The right hip pulley of our training suit needs a guard that keeps a slack 3.2 mm rope in its groove and fingers out. 100 a year.

Datum: the pulley's axis and the flat face of the fork's side plate. The rim is 80 mm across and lies 10.5 to 23.5 mm from that face; the hub is 36 mm across and starts 2 mm from it. A fixed 16 mm spacer, 2 mm long, fills the middle. The thigh's arm is screwed to the rim's far face and swings with the pulley past the guard; from 44 mm off the axis outward it reaches back to 10.5 mm from the plate. Angles count from the rope's straight run; the rope leaves the pulley at 90° and wraps on to about 230° when the wearer stands.

Two M5 bolts come through the plate at (−11, 28) and (22, 15), X along the run. Their nuts have a 10 mm shank, 2 mm long, against the plate, then a hexagon 12 mm across flats and 6 mm high. No spanner reaches them, so the guard must stop them turning at 4 N m. Otherwise it carries only the slack rope.

A thin curved wall, a flange and two hexagon pockets in one piece suit sintered PA12, which needs no tool at 100 a year. It prints with its flange down.

The wall is 2 mm thick at a 41 mm inside radius, 1 mm off the rim. It runs from 72° to 220°, so it starts before the point where the rope leaves, and it ends 1 mm short of the rim's far face. The arm passes 1 mm beyond that end and 1 mm outside the wall, so the wall must not grow longer or thicker.

These running gaps need good centring. A web with a 16.25 mm hole sits on the fixed spacer with 0.125 mm of play all round. The web is only 1.2 mm thick, which leaves 0.8 mm to the turning hub.

The rest of the flange is 2 mm thick, as long as the nuts' shanks, so the bolts clamp metal and don't crush plastic. Bosses 18 mm across rise 3 mm round the hexagons, with pockets 12.5 mm across flats that hold the nuts.

The model, in build123d:

```python
"""Guard right."""

from functools import cache
from itertools import pairwise
from math import ceil, cos, radians, sin, tan
from build123d import *

RIM_W = 13
HUB_D = 36
SPACER_D = 16
RAW_PLAY = 0.25  # on the diameter of the spacer's hole, and all round the nuts
BLOCK_W = 34
PLATE_BOLTS = ((-11, 28), (22, 15))  # along and across the rope's run
EYELET_D = 10  # the eyelets are the bolts' nuts
EYELET_L = 2
EYELET_HEX = (12, 6)
GUARD_R, GUARD_WALL, GUARD_ARC = 41, 2, (72, 220)
GUARD_WEB, GUARD_BOSS, HUB_GAP = 1.2, (18, 3), 1  # the web that centres it; the boss round each eyelet's hexagon; room round the pulley's hub
HALF = BLOCK_W / 2  # half the gap between the fork's side plates
STANDING, HANGING = [(Align.CENTER, Align.CENTER, way) for way in (Align.MIN, Align.MAX)]


def outline(corners):
    """A face through corners (x, y) or (x, y, radius)."""
    tips, ends = [Vector(*c[:2]) for c in corners], []
    for k, corner in enumerate(corners):
        tip, radius = tips[k], corner[2] if len(corner) > 2 else 0
        back, on = (tips[k - 1] - tip).normalized(), (tips[(k + 1) % len(tips)] - tip).normalized()
        half = radians(back.get_angle(on)) / 2
        if radius:
            ends.append((tip + back * radius / tan(half), tip + (back + on).normalized() * radius * (1 / sin(half) - 1), tip + on * radius / tan(half)))
        else:
            ends.append((tip,))
    edges = []
    for here, there in pairwise([*ends, ends[0]]):
        if len(here) == 3:
            edges.append(Edge.make_three_point_arc(*here))
        if (there[0] - here[-1]).length > 1e-6:
            edges.append(Edge.make_line(here[-1], there[0]))
    face = Face(Wire(edges))
    return face if face.normal_at().Z > 0 else -face


def polar(radius, angle):
    return radius * cos(radians(angle)), radius * sin(radians(angle))


def sector(radius, first, last):
    """A fan about the origin that reaches past radius, from one angle to another."""
    return outline([(0, 0), *(polar(2 * radius, angle) for angle in spaced(first, last, 60))])


def spaced(first, last, step):
    count = ceil((last - first) / step)
    return [first + (last - first) * k / count for k in range(count + 1)]


@cache
def make_guard_right():
    """Centred on the fixed spacer and screwed flat to the fork's side plate; its wall closes the rope's groove over the front of the hip pulley.

    Z = 0 is the plate's face and the pulley lies toward -Z, so the part is turned over to print. X is the rope's run.
    """
    (boss, high), room = GUARD_BOSS, HUB_D / 2 + HUB_GAP
    with BuildPart() as guard:
        with BuildSketch():
            Circle(GUARD_R + GUARD_WALL)
            add(sector(GUARD_R, 0, GUARD_ARC[1]), mode=Mode.INTERSECT)
            Circle(room + GUARD_WALL)
            Circle((SPACER_D + RAW_PLAY) / 2, mode=Mode.SUBTRACT)
            with Locations(*PLATE_BOLTS):
                Circle(EYELET_D / 2 + RAW_PLAY, mode=Mode.SUBTRACT)
        extrude(amount=-EYELET_L)
        with BuildSketch(Plane.XY.offset(-EYELET_L)):
            with Locations(*PLATE_BOLTS):
                Circle(boss / 2)
                RegularPolygon(EYELET_HEX[0] / 2 + RAW_PLAY, 6, major_radius=False, mode=Mode.SUBTRACT)
        extrude(amount=-high)
        with Locations((0, 0, -GUARD_WEB)):
            Cylinder(room, HALF, align=HANGING, mode=Mode.SUBTRACT)
        with BuildSketch():
            Circle(GUARD_R + GUARD_WALL)
            Circle(GUARD_R, mode=Mode.SUBTRACT)
            add(sector(GUARD_R, *GUARD_ARC), mode=Mode.INTERSECT)
        extrude(amount=-(HALF + RIM_W / 2 - 1))
    return guard.part


result = make_guard_right()
```
